Three motor pinions in a robot arm slide onto keyed shafts and need something to keep them from creeping off. One common part is wanted, 600 a year.

- Two pinions have a 22 mm bore with a 0.5 mm chamfer, and a keyway that reaches 13.8 mm from the axis. The third has a 16 mm bore.
- Each pinion's end face stands 1 to 26 mm beyond the end of its shaft, so the part bridges the open bore.
- A button-head screw from the shaft's end goes through it: M6 with a 10.5 mm head on two, M5 with a 9.5 mm head on the third. Thread locker secures it, so it needs no high preload.
- Spur teeth give no steady thrust; allow 200 N.
- At the tightest place there are 7 mm from the pinion's face to a turning part, and the screw head takes 2.75 mm of them.
- It runs in oil.

A plain disc does this. I make it 28 mm across: it then rests on at least 2.5 mm of face outside the chamfered 22 mm bore, and covers the keyway up to its outer corners, so the key cannot work out either. The 6.4 mm hole passes M6 and still leaves the M5 head a seat 1.5 mm wide.

Thickness is a balance. In the tight place 2.28 mm leaves about 2 mm in front of the screw head. Under 200 N the disc bends between the head and the bore's edge with roughly 45 MPa, well within mild steel. It would dish under a fully tightened M6, so the screw is only snugged and locked.

It is laser-cut from DC01 sheet, tumbled to take off burrs that could end up in the oil, and zinc-plated.

CAD program (CadQuery, mm):

```python
"""End washer."""

import cadquery as cq

SHEET_T = 2.28

result = cq.Workplane("XY").circle(28 / 2).circle(6.4 / 2).extrude(SHEET_T)
```
